Twelve stacks of this sheet, each one tooth, close into the stator ring of a small servo motor. Each tooth is wound before the ring is closed.

Requirements, from the motor's axis with the tooth along x:
- Ring: bore 43 mm, outside 76.09 mm, 42 mm long. Each tooth takes 30° and must locate on its neighbours.
- Field: eight poles, with a peak of 0.95 T in the gap, at up to 4500 rpm.
- Coil: 53 turns of 0.75 mm wire, between radii of 23.45 and 33.15 mm.
- End insulators: two 1.4 mm pegs at x 35.1, y ±4.5 mm.
- Housing: a 3 mm pin reaches in to a radius of 36.2 mm. It may meet any tooth and carries 187 N.
- Volume: 60,000 motors a year.

The field alternates at 4500 / 60 × 4 = 300 Hz, so I take low-loss M270-35A, 0.35 mm thick, and 120 sheets make the 42 mm. A progressive die blanks one tooth at a time. Teeth nest in the strip, where a whole ring would leave its middle over.

One tooth gathers 2 × 0.95 × 21.5 / 4 × sin 60° = 8.8 T mm. A width of 6.1 mm puts it at about 1.45 T, below hard saturation, and leaves the rest of the slot to copper. The shoe widens to 8.2 mm, which leaves 3 mm between neighbours. At the joints the yoke is 3.4 mm deep, or 2.8 mm between its rounded corners. It carries up to half a pole's flux, 0.95 × 21.5 / 4 = 5.1 T mm, which makes 1.5 T in the full depth and 1.8 T between the corners. Beside each peg hole 2.8 mm of iron is left too. These necks saturate, but none is longer than 1.5 mm, so they cost the field little.

A round tongue of 0.68 mm radius on one side enters a 0.70 mm groove on the next tooth. Every rim has a groove 3.1 mm wide and 2 mm deep, so any of the twelve teeth can meet the pin. Two 1.5 mm holes take the pegs.

CAD program (CadQuery, mm):

```python
"""Stator sheet."""

import math
import cadquery as cq

TEETH = 12
SHEET = 0.35
STATOR_D = 76.09  # closed in a sizing ring within 0.015; the housing is shrunk on, 0.07 to 0.12 tight when cold and 0.005 to 0.055 at 95 C
STATOR_BORE = 43  # the front bearing passes through it
TOOTH_W, SHOE_W, SHOE_EDGE, SHOE_BACK, YOKE_FACE = 6.1, 8.2, 22.1, 23.1, 33.5
TONGUE_AT, TONGUE_R = 36.3, 0.7
RIM_GROOVE_W = 3.1
RIM_GROOVE_DEPTH = 2
CORE_PEG = (35.1, 4.5)
CORE_PEG_HOLE = 1.5
TOOTH_ANGLE = 360 / TEETH


def tan(angle):
    return math.tan(math.radians(angle))


def polar(radius, angle):
    return radius * math.cos(math.radians(angle)), radius * math.sin(math.radians(angle))


CORE_PEGS = [(CORE_PEG[0], side * CORE_PEG[1]) for side in (-1, 1)]

# corners (x, y, radius) of one half, from the bore to the rim
half = [
    (math.sqrt((STATOR_BORE / 2) ** 2 - (SHOE_W / 2) ** 2), SHOE_W / 2, 0.3),
    (SHOE_EDGE, SHOE_W / 2, 0.3),
    (SHOE_BACK, TOOTH_W / 2, 0.4),
    (YOKE_FACE, TOOTH_W / 2, 0.4),
    (YOKE_FACE, YOKE_FACE * tan(TOOTH_ANGLE / 2), 0.3),
    (*polar(STATOR_D / 2, TOOTH_ANGLE / 2), 0.3),
]
lower = [(x, -y) for x, y, _ in half]
upper = [(x, y) for x, y, _ in reversed(half)]

sheet = (
    cq.Workplane("XY")
    .polyline(lower)
    .threePointArc((STATOR_D / 2, 0), upper[0])
    .polyline(upper[1:], includeCurrent=True)
    .threePointArc((STATOR_BORE / 2, 0), lower[0])
    .close()
    .extrude(SHEET)
)
for x, y, radius in half:
    for side in (-1, 1):
        corner = cq.selectors.NearestToPointSelector((x, side * y, SHEET / 2))
        sheet = sheet.edges("|Z").edges(corner).fillet(radius)

# tongue on one side, its recess on the other
sheet = (
    sheet.pushPoints([polar(TONGUE_AT, TOOTH_ANGLE / 2)])
    .circle(TONGUE_R - 0.02)
    .extrude(SHEET)
    .pushPoints([polar(TONGUE_AT, -TOOTH_ANGLE / 2)])
    .circle(TONGUE_R)
    .cutBlind(SHEET)
)

rim_groove = (
    cq.Workplane("XY", origin=(STATOR_D / 2, 0, 0))
    .rect(2 * RIM_GROOVE_DEPTH, RIM_GROOVE_W)
    .extrude(SHEET)
    .edges("|Z")
    .fillet(0.3)
)
sheet = sheet.cut(rim_groove).edges("|Z").edges(">X").fillet(0.3)

result = sheet.pushPoints(CORE_PEGS).circle(CORE_PEG_HOLE / 2).cutBlind(SHEET)
```
